A tow hitch needs a pair of stiffeners, 100 a year, between its upright plate and its upper jaw. Measured aft from the upright plate's rear face, the jaw's top lies 340 mm above ground, a cross-tie under it ends at 217 mm, and the tow pin's axis is at 297 mm, with a 40 mm grip that a gloved hand takes up to 392 mm above ground. The plate is 15 mm thick, reaches 660 mm above ground and is bolted at 450 and 570 mm, while carts pull the jaws aft with up to 6.7 kN at 295 mm; the hitch lives outdoors and is knocked by drawbars.

Pulled below its bolts, a 15 mm plate would have to resist by its own thickness. A web 147 mm deep behind it makes the section 162 mm deep where it bends most, so the jaws stay level when a drawbar strikes them.

The web is 10 mm S355, laser-cut flat and welded along two edges. Its foot runs 217 mm along the jaw and ends over the cross-tie, where the jaw is stiffest. From there the edge slopes back to 147 mm, which leaves at least 95 mm beside the pin's grip for a gloved hand.

A slot 70 mm wide and 230 long takes weight from the middle. It leaves 27 mm beside the plate and 50 mm at the free edge, where the bending stress is highest. The two corners of that edge are rounded at 25 mm.

The part in build123d (millimetres):

```python
"""Hitch web, drawn flat: x runs aft, with the upright plate's rear face at x = 723, and y is the height above ground."""

from build123d import *

HULL_X = 690
HITCH_Z = 295
JAW_GAP = 60
JAW_T = 15
HITCH_PAD_T = 18
HITCH_TOP = 660
WEB_T = 10
TIE_X = 925


def slot(ends, width):
    """Cuts a round-ended slot from the sketch being drawn."""
    (x0, y0), (x1, y1) = ends
    SlotCenterPoint(((x0 + x1) / 2, (y0 + y1) / 2), (x1, y1), width, mode=Mode.SUBTRACT)


HITCH_FACE = HULL_X + HITCH_PAD_T + JAW_T
JAW_Z = (HITCH_Z - JAW_GAP / 2 - JAW_T, HITCH_Z + JAW_GAP / 2)

foot = JAW_Z[1] + JAW_T
with BuildPart() as web:
    with BuildSketch() as outline:
        Polygon((HITCH_FACE, foot), (TIE_X + JAW_T, foot), (870, 420), (870, HITCH_TOP - 10), (HITCH_FACE, HITCH_TOP - 10), align=None)
        fillet([v for v in outline.vertices() if v.X == 870], 25)
        slot(((785, 420), (785, 580)), 70)
    extrude(amount=WEB_T)

result = web.part
```
